- Joins a demonstration tool to a robot's tool face and makes it sit in the same place each time.
- Robot side, ISO 9409-1-40-4-M6: a 25 mm recess, 6 mm deep; four M6 threads on a 40 mm circle at 45°; a 6 mm dowel on the same circle at 90°, standing 6 mm out of the face.
- Tool side: a flat bar, 40 mm wide and 10 mm thick, lies across the part. Its four clearance holes match the M6 threads, and four M6 × 30 screws clamp bar and part together.
- Load: the tool weighs about 2 kg, with its centre of mass 160 mm off the axis. Stops reach 3 g, so it twists the joint with about 10 N m.
- Used indoors at fairs; 300 a year.

Centring and clocking are separate jobs here. A 24.96 mm spigot, 2.5 mm long, centres the disc in the 25 mm recess. A reamed 6 mm hole takes the dowel and fixes the angle. If the dowel had to hold all 10 N m at its 20 mm radius, it would press with 500 N on 6 × 6 mm, or 14 MPa, which S235 carries easily.

The bar needs dowels of its own. With screws alone, in 6.6 mm holes, it can shift 0.3 mm each way or turn 0.9°, which is 2.4 mm at the centre of mass. So two dowels, 6 h8 × 12 mm, are pressed 6 mm into the disc's tool side, in holes reamed to 5.97 mm and 7 mm deep. They stand on the bar's midline, one 10 mm from the axis at 90° and the other 20 mm from it at 270°, so the bar goes on only one way round.

The bar's designer is asked for two openings right through the bar: a reamed 6 mm hole for the outer dowel and, for the inner one, a slot 6 mm wide and 8 mm long that points at that hole. The slot takes up any error in the 30 mm between the dowels. With up to 0.03 mm of play, the bar can turn 0.06°, which is 0.16 mm at the centre of mass.

The disc is 12 mm thick, so the 6 mm of the robot's dowel ends inside it and the bar lies flat on top. With the 10 mm bar, the M6 × 30 screws still reach 8 mm into the robot. At 54 mm across, it leaves 3.7 mm outside the 6.6 mm screw holes.

Spigot and mating face are round and must be square to each other, so the part is turned. The holes are then drilled and reamed, the disc is blackened, and its two dowels are pressed in.

The part in CadQuery (millimetres):

```python
"""Tool disc. z runs outward along the tool axis from the robot's wrist centre: the robot's tool face is at z = 90, and the bar lies on the disc's far face."""

import cadquery as cq

FLANGE = 90  # wrist centre to the tool flange

CLEAR = {3: 3.4, 4: 4.5, 5: 5.5, 6: 6.6, 8: 9, 10: 11, 12: 13.5, 16: 18}
POINT = 0.3  # height of a drill's point for each millimetre of its diameter
LEAD_IN = 0.5
PLAY = 0.04
UNDERSIZE = 0.03  # of the reamers for seats that alone hold a dowel

FLANGE_PIN = [(0, 20)]
BAR_PINS = [(0, 10), (0, -20)]  # at unequal distances, so that the bar goes on only one way round
TOOL_DISC_T = 12
TOP = FLANGE + TOOL_DISC_T

disc = (
    cq.Workplane("XY", origin=(0, 0, FLANGE))
    .circle(54 / 2)
    .extrude(TOOL_DISC_T)
    .faces("<Z or >Z")
    .edges()
    .chamfer(LEAD_IN)
)
spigot = (
    cq.Workplane("XY", origin=(0, 0, FLANGE - 2.5))
    .circle((25 - PLAY) / 2)
    .extrude(2.5)
    .faces("<Z")
    .edges()
    .chamfer(LEAD_IN)
)

result = (
    disc.union(spigot)
    .faces(">Z")
    .workplane(origin=(0, 0, TOP))
    .polarArray(40 / 2, 45, 360, 4)
    .hole(CLEAR[6])
    .faces(">Z")
    .workplane(origin=(0, 0, TOP))
    .pushPoints(FLANGE_PIN)
    .hole(6)
)

# bar pins: reamed 7 deep, drilled 1.5 deeper
reamed = 6 - UNDERSIZE
drill = round(reamed - 0.2, 1)
depth = 7
drilled = depth + 1.5
pin_hole = (
    cq.Workplane("XZ")
    .polyline([
        (0, 0),
        (reamed / 2, 0),
        (reamed / 2, -depth),
        (drill / 2, -depth),
        (drill / 2, -drilled),
        (0, -drilled - POINT * drill),
    ])
    .close()
    .revolve(360, (0, 0, 0), (0, 1, 0))
)
for x, y in BAR_PINS:
    result = result.cut(pin_hole.translate((x, y, TOP)))
```
